This gear takes drive from a motor pinion to the hollow shaft that bends a robot's wrist, and it sits between two other coaxial gears. From the rear face of the front gear, which holds a 35 x 47 x 7 mm bearing flush with that face, the pinion (module 1.5, 32 teeth, 61.5 mm off the axis) lies 7 to 20 mm behind, and the rear gear's teeth begin 22 mm behind. The rear gear's shaft needs support from a 20 x 32 x 7 mm bearing 12 to 19 mm behind, and passes on at 16 mm diameter; the hollow shaft's external spline, module 0.8 with 29 teeth, reaches from 9.5 mm behind to 7 mm ahead. It turns in grease at up to 3,000 rpm with 4 N m at peak, both ways, and 400 are needed a year.

The centre distance and the pinion fix 50 teeth: 1.5 x (50 + 32) / 2 = 61.5 mm. Load is small, 4 / 0.0375 = 107 N at the teeth, so wear over years of reversing decides the material. I use 16MnCr5, hobbed and case-hardened, with the bearing seats ground afterwards.

The toothed rim is 11 mm wide, from 8 to 19 mm behind the front gear. It stays inside the pinion's width and leaves 3 mm to the rear gear.

The bearings nest to save length. A 32 mm recess in the back takes the rear gear's bearing. A neck in front, ground to 35.01 mm, carries the other bearing's inner ring on a press fit, against a 38.5 mm shoulder.

Between them an internal spline is broached through. The hollow shaft plugs in over its full 16.5 mm, so it can be pushed home without screws or keys.

CAD program (CadQuery, mm):

```python
"""Bend wheel. Z is its axis and points ahead; the front gear's rear face lies at Z = -56."""

import math
import cadquery as cq


def polar(radius, angle):
    return radius * math.cos(math.radians(angle)), radius * math.sin(math.radians(angle))


EDGE = 0.4
SNUG = 0.01
TUBE_SPLINE, TUBE_SPLINE_BORE = (0.8, 29), 21.7  # involute spline: module and teeth
SPIGOT = 35 + SNUG


def toothed(module, count, z0, z1, backlash=0.1):
    """A bar with involute teeth of 20 degrees, the first on +X."""
    pitch = module * count / 2
    base, tip, root = pitch * math.cos(math.radians(20)), pitch + 1.2 * module, pitch - 1.25 * module
    involute = lambda r: math.tan(math.acos(base / r)) - math.acos(base / r)
    half = lambda r: math.degrees((math.pi * module / 2 - backlash) / (2 * pitch) + involute(pitch) - involute(max(r, base)))
    start, step = max(root, base), 360 / count
    middle = (start + tip) / 2
    outline = cq.Workplane("XY", origin=(0, 0, z0)).moveTo(*polar(root, -half(root)))
    for k in range(count):
        at = k * step
        if k:
            outline = outline.lineTo(*polar(root, at - half(root)))
        if root < base:
            outline = outline.lineTo(*polar(base, at - half(base)))
        outline = (
            outline.threePointArc(polar(middle, at - half(middle)), polar(tip, at - half(tip)))
            .lineTo(*polar(tip, at + half(tip)))
            .threePointArc(polar(middle, at + half(middle)), polar(start, at + half(start)))
        )
        if root < base:
            outline = outline.lineTo(*polar(root, at + half(root)))
    return outline.close().extrude(z1 - z0)


module, count, z0, z1 = 1.5, 50, -75, -64

# half section, with its outer corners chamfered
half_section = [
    (78 / 2 - EDGE, -75), (78 / 2, -75 + EDGE),
    (78 / 2, -64 - EDGE), (78 / 2 - EDGE, -64),
    (38.5 / 2, -64),
    (38.5 / 2, -56 - EDGE), (38.5 / 2 - EDGE, -56),
    (SPIGOT / 2, -56),
    (SPIGOT / 2, -49 - EDGE), (SPIGOT / 2 - EDGE, -49),
    (TUBE_SPLINE_BORE / 2 + EDGE, -49), (TUBE_SPLINE_BORE / 2, -49 - EDGE),
    (TUBE_SPLINE_BORE / 2, -66 + EDGE), (TUBE_SPLINE_BORE / 2 + EDGE, -66),
    (29 / 2, -66),
    (29 / 2, -68 + EDGE), (29 / 2 + EDGE, -68),
    (32 / 2, -68),
    (32 / 2, -75 + EDGE), (32 / 2 + EDGE, -75),
]

gaps = (
    cq.Workplane("XY", origin=(0, 0, z0))
    .circle(module * (count / 2 + 3))
    .extrude(z1 - z0)
    .cut(toothed(module, count, z0, z1))
)

result = (
    cq.Workplane("XZ")
    .polyline(half_section)
    .close()
    .revolve(360, (0, 0), (0, 1))
    .cut(toothed(*TUBE_SPLINE, -75, -49, backlash=0))
    .cut(gaps)
)
```
